- Carries a small roller that keeps a tall hopper frame from leaning forward as it rises and sinks past a fixed bar.
- Datum: left end of the bar, on its top face, in the middle of its depth.
- Bar: 20 mm deep, with a 6 mm slot along the middle of its top. An upright, just as high, continues to the left of it.
- Frame: a steel cover slides vertically. Its front face is 16 mm in front of the datum, with a plain strip from 2 to 15 mm to the left. The roller runs on that face.
- Roller: ball bearing 3 x 10 x 4 mm, on a horizontal axis along the bar.
- A cross-piece of the frame comes down to 33 mm above the bar.
- Load: about 10 N forward, 50 N if knocked.
- 300 a year.

The roller must stand in front of the moving cover while its support stays beside it. That makes an odd-shaped bracket with holes in two directions. At 300 a year and 10 N it is printed in PA12, with no tool.

It is a block 11 mm high and 38 mm long on the bar, ending flush with the bar's end, so the cover passes 2 mm away. Its front reaches 26.5 mm forward. A 5 mm boss, 3 mm long, holds the bearing's inner ring clear of the block and puts the roller on the plain strip.

The roller's axis is 21 mm forward, which is the cover's 16 mm plus the roller's 5 mm radius. It lies at half the block's height, and the roller turns 6 mm in front of the upright. A pilot hole runs in through the boss for the bearing's screw. Two 4.5 mm holes, 19 mm apart along the slot, stop the block from turning.

The part in FreeCAD (millimetres):

```python
"""Left guide."""

import FreeCAD as App
import Part
from FreeCAD import Vector

UP = Vector(0, 0, 1)
RIGHT = Vector(1, 0, 0)
LEFT = Vector(-1, 0, 0)
CLEAR = {3: 3.4, 4: 4.5, 5: 5.5}
PILOT = 2.3
POST_TOP = 868
GUIDE_X, GUIDE_SCREWS, GUIDE_H, ROLLER_X = 241, (-9, 10), 11, 263
BEAM_AT = (0, -21, 288.5)
BEAM_T = 5


def rods(points, way, d, length):
    return [Part.makeCylinder(d / 2, length, Vector(*p), way) for p in points]


def prism(points, depth, r=0):
    corners = [Vector(x, y, 0) for x, y in points]
    shape = Part.Face(Part.makePolygon(corners + corners[:1])).extrude(Vector(0, 0, depth))
    if r:
        shape = shape.makeFillet(r, [e for e in shape.Edges if e.BoundBox.ZLength > depth / 2])
    return shape


def roller_place():
    """Of the right guide roller: it runs on the front of the slotted cover."""
    return Vector(ROLLER_X, BEAM_AT[1] + BEAM_T - 5, POST_TOP + GUIDE_H / 2)


def make_guide():
    """The right guide, mirrored below for the left. Zero on the bar's top face, in the middle of its depth, 19 mm in from the bar's end.

    Its roller keeps the hopper frame from leaning forward."""
    x, y, z = roller_place() - Vector(GUIDE_X, 0, POST_TOP)
    part = prism([(-19, 10), (-19, -8), (4, y - 5.5), (x - 3, y - 5.5), (x - 3, 10)], GUIDE_H, 1)
    part = part.fuse(rods([(x - 3, y, z)], RIGHT, 5, 3)).removeSplitter()
    part = part.cut(rods([(x, y, z)], LEFT, PILOT, 11))
    part = part.cut(rods([(a, 0, 0) for a in GUIDE_SCREWS], UP, CLEAR[4], GUIDE_H))
    return part


right = make_guide()

result = right.mirror(Vector(0, 0, 0), Vector(1, 0, 0))
Part.show(result)
```
